Four of these posts hold a robot's tower above its electronics deck. Heights count from the deck's top, on the post's own axis.

- Below: a deck 5 mm thick with a 9 mm hole. Under it, in line, stands another post with an M8 thread in its end.
- Above: a plate 8 mm thick with a 9 mm hole, its underside at 132 mm. All four posts must hold it level.
- The posts stand on the corners of a 200 mm square.
- Worst load: 100 N sideways on the tower, from any direction, 871 mm above the deck.
- A fan's case starts 18 mm from the axis.
- Assembly is by hand tools, with electronics close by.
- Dry indoor air. 1,200 posts a year.

Across the square's diagonal the push pulls one post with 100 × 871/283 = 308 N. Sideways each takes 25 N, which bends it by 25 × 132/2 = 1,650 N mm. On a 19 mm hexagon, about 700 mm³ even at the thread, that and the pull make under 4 MPa. Strength doesn't set the size; the joints and the tools do.

Hexagon bar gives a spanner its flats as bought, so the post can be held while its ends are tightened. It is sawn from 6061-T6 aluminium. Both ends are faced to 132 mm, because unequal posts would tilt the plate.

Each end has an M8 thread 20 mm deep, two and a half diameters, which suits aluminium. A stud through the deck joins it to the post below, and a screw holds the plate. Its corners reach 11 mm from the axis and leave 7 mm to the fan.

The part in CadQuery (millimetres):

```python
"""Neck post."""

import math

import cadquery as cq

wall = 3
cover_z0 = 268
neck_z = 412
lip_h = 7
deck_t = 5
neck_t = 8
upper_z = cover_z0 - lip_h + wall + deck_t
neck_plate_z = neck_z - wall
post_af, post_thread, post_tap = 19, 8, 20
neck_post_l = neck_plate_z - neck_t - upper_z
pitch = {3: 0.5, 4: 0.7, 5: 0.8, 6: 1, 8: 1.25, 22: 1.5}


def turned(*profile):
    """A half section about z from (diameter, z) corners."""
    return cq.Workplane("XZ").polyline([(d / 2, z) for d, z in profile]).close()


def tapped(d, depth):
    """A blind tapped hole from z = 0 downward: chamfered mouth, thread, and the tap drill's end."""
    core, floor = round(d - pitch[d] + 0.001, 1), depth + 4 * pitch[d]
    return turned(
        (0, 0), (d + 1, 0), (d, -0.5), (d, -depth), (core, -depth), (core, -floor), (0, -floor - 0.3 * core)
    ).revolve(360, (0, 0, 0), (0, 1, 0))


length = neck_post_l
hole = tapped(post_thread, post_tap)

result = (
    cq.Workplane("XY")
    .polygon(6, post_af / math.cos(math.pi / 6))
    .extrude(length)
    .cut(hole.translate((0, 0, length)))
    .cut(hole.rotate((0, 0, 0), (1, 0, 0), 180))
)
```
